Two of these flat stabilisers, ten a year, steady a towed sea vehicle in pitch: one lies on an upright fin 25 mm thick, the other under a 50 mm wide flange. Both are held by three M8 screws on the centreline; count from the front one, with the others 85 and 170 mm behind. A strap 90 mm wide on the far face spreads the screw heads and has its own M5 screws, 33 mm either side, at 25 ahead, 85 and 195 behind. The upper one also parks a spare plug on an M6 stud, 70 to starboard and 165 behind. A rudder that can swing fully sideways leaves room up to 241 behind the front screw; 5 degrees further round, its blade, which reaches 158 from the hinge, stops against the upper plate's after edge. At 12 knots and 5 degrees of stray incidence the water presses with about 1.5 kN, spread over the plate.

Area does the work here: 810 x 284 mm gives 0.23 m². It ends 227 mm behind the front screw, 14 mm short of the rudder when that stands fully sideways; over the blade's 158 mm, that gap is the 5 degrees to its stop.

The load is light for its size. Each half takes 0.75 kN, which bends the plate beside the strap with about 120 N m. At 16 mm thick the section modulus is 12,100 mm³, so the stress is 10 MPa. Phenolic laminate carries that easily, can't corrode, and keeps weight off the stern. It is routed from sheet, so ten a year need no mould.

The long edges are rounded to 6 mm from both sides for the flow. The M8 screws pass through 9 mm holes. The strap's M5 screws and the plug's stud go into threads cut through the face, across the plies, where the laminate doesn't split. Both plates get the stud's hole, so one drawing and one jig serve for both.

CAD program (FreeCAD, mm):

```python
"""Tailplane. y runs aft from a point 685 ahead of the front screw; z = 0 is the face on the fin or flange, and x runs to port on the upper plate."""

import FreeCAD as App
import Part
from FreeCAD import Vector

CLEAR = {3: 3.4, 4: 4.5, 5: 5.5, 6: 6.6, 8: 9, 10: 11}
PLANE_T, PLANE_SPAN, PLANE_LEAD, PLANE_CHORD, PLANE_ROUND = 16, 810, 628, 284, 6
PLANE_BOLT_YS = (685, 770, 855)
STRAP_SCREWS = [(s * 33, y) for y in (660, 770, 880) for s in (-1, 1)]
PARK_AT = (-70, 850)

plane = Part.makeBox(PLANE_SPAN, PLANE_CHORD, PLANE_T, Vector(-PLANE_SPAN / 2, PLANE_LEAD, 0))
span_edges = [e for e in plane.Edges if abs(e.BoundBox.XLength - PLANE_SPAN) < 0.01]
plane = plane.makeFillet(PLANE_ROUND, span_edges)

holes = []
for d, points in ((CLEAR[8], [(0, y) for y in PLANE_BOLT_YS]), (5, STRAP_SCREWS), (6, [PARK_AT])):
    for x, y in points:
        holes.append(Part.makeCylinder(d / 2, PLANE_T + 2, Vector(x, y, -1)))

result = plane.cut(holes)
Part.show(result)
```
